- Job: hold a ring magnet under a small hand-operated stand, carry its flux to a steel platen, and be the foot it stands on.
- Datum: platen face, on the stand's vertical axis.
- Magnet: ferrite ring, 32 mm outside, 18 mm bore, 6 mm thick, at most 0.4 T. Its lower face stays 0.3 to 0.7 mm off the platen.
- Above: a flat round boss, 40 mm across, 8 mm above the platen. It may be tapped on its axis, 10 mm deep.
- Pull: 50 to 85 N. The stand weighs 6.4 N.
- A sideways push 78 mm up must tip the stand at 30 N or less. Lifting at a plate edge 25.4 mm from the axis must free it at 60 N or less.
- Room air, wiped with isopropanol.
- 300 a year.

The foot has to conduct flux and also set the force at which the stand tips, so it is a steel cup with its open rim on the platen.

- **Rim, 51 mm across:** a push tips the stand at (85 + 6.4) × 25.5 / 78 = 30 N, just at the limit. Lifting at the plate edge takes 91.4 × 25.5 / 50.9 = 46 N.
- **Wall, 1.5 mm:** the magnet's 550 mm² face feeds the floor through a ring 32 mm across. That gives 0.4 × 550 / (π × 32 × 1.5) = 1.5 T, below the roughly 2 T where mild steel saturates.
- **Depth, 8 mm outside:** with the 1.5 mm floor, the magnet sits 0.5 mm inside the rim.
- **Centre hole, 5.5 mm:** one M5 screw holds the cup. Its head sits inside the magnet's bore, clear of the platen.

DC01 sheet is spun, since 300 a year don't pay for a drawing tool. The outside corner is rounded to 3 mm. The rim is ground flat for even contact, and nickel plating keeps off rust.

The model, in build123d:

```python
"""Cup, drawn upside down: the floor's outer face is at z = 0, and the rim that stands on the platen is at z = 8."""

from build123d import *

CLEAR = {2: 2.4, 2.5: 2.9, 3: 3.4, 3.5: 3.7, 5: 5.5}
CUP_D, CUP_H, CUP_T, CUP_R = 51, 8, 1.5, 1.5
BASE_ON_Z = (Align.CENTER, Align.CENTER, Align.MIN)

with BuildPart() as cup:
    Cylinder(CUP_D / 2, CUP_H, align=BASE_ON_Z)
    fillet(cup.edges().sort_by(Axis.Z)[0], CUP_R + CUP_T)
    offset(amount=-CUP_T, openings=cup.faces().sort_by(Axis.Z)[-1])
    Hole(CLEAR[5] / 2)

result = cup.part
```
